A hollow drive shaft runs at up to 1,850 rpm through the elbow of a robot arm, among cables that a fitter plugs by hand. It needs a standing cover, which also serves as the post that two cable couplings, 66 g together, are tied to. Measured rearward from the reducer's back face, a fixed collar 50.9 mm across and 14 long offers the only seat. A rotating sleeve, 47 mm across, reaches to 26 mm, and beyond it the shaft is 38 mm. A wall with the shaft's bearing stands at 226 mm. The outside may be 60 mm at most, to leave room for the couplings. A hand may push the free end with 50 N. 300 are made a year.

Everything it has to cover is round and in line, so a plain drawn aluminium tube, faced to length and skimmed inside at one end, is enough. It is 54 mm outside and 51 inside. A drawn bore can be off by more than the 0.1 mm that the collar leaves, so at the collar's end it is skimmed to at least 51.0 mm, 15 mm deep, in the same setting as the facing. A gap-filling epoxy takes up a bore that comes wide.

The bore slides over the 50.9 mm collar with a gap that suits adhesive, and the tube's end butts on the reducer. It leaves 2 mm round the rotating sleeve and 6.5 mm round the shaft. At 224 mm long it stops 2 mm short of the wall, so it never props against the casting.

From the collar the tube stands out 210 mm. A push of 50 N at its end bends it by 50 × 210³ ÷ (3 × 69,000 × 85,300) = 0.03 mm, far less than either gap. A 1.5 mm wall is therefore stiff enough, and the bond is the part to test. The smooth outside takes cable ties anywhere along it.

CAD program (build123d, mm):

```python
"""Shaft guard. z = 0 is its free end, by the wall; the end that butts on the reducer is at z = 224."""

from collections import namedtuple
from build123d import *

ELBOW_REAR = -92
ELBOW_FRONT = 158
Reducer = namedtuple("Reducer", "flange flange_t pilot rear front output output_z circle count screw out_circle out_count out_screw")
J4_REDUCER = Reducer(142, 12, 116, 12, 42, 86, 54, 132, 12, 6, 70, 8, 6)  # hollow strain wave, size 32
BULKHEAD_T = 12
SHAFT_GUARD_D = 54
SHAFT_GUARD_BORE = 51


def polygon(points):
    """A face through corners (x, y) or (x, y, corner radius)."""
    face = Face(Wire.make_polygon([p[:2] for p in points]))
    for x, y, *radius in points:
        if radius:
            face = face.fillet_2d(radius[0], [face.vertices().sort_by_distance((x, y, 0))[0]])
    return face if face.normal_at().Z > 0 else -face


def turned(profile, plane=Plane.XY, mode=Mode.ADD):
    """Revolves a profile of (radius, height) about the plane's normal."""
    return revolve(plane * (Plane.XZ * polygon(profile)), Axis(plane.origin, plane.z_dir), mode=mode)


def lathe_body(outside, inside=None):
    turned([*outside, *(inside or [(0, outside[0][1]), (0, outside[-1][1])])[::-1]])


SHAFT_GUARD_X = ELBOW_REAR + BULKHEAD_T + 2
SHAFT_GUARD_L = ELBOW_FRONT - J4_REDUCER.rear - SHAFT_GUARD_X

with BuildPart() as tube:
    lathe_body(*([(d / 2, 0), (d / 2, SHAFT_GUARD_L)] for d in (SHAFT_GUARD_D, SHAFT_GUARD_BORE)))

result = tube.part
```
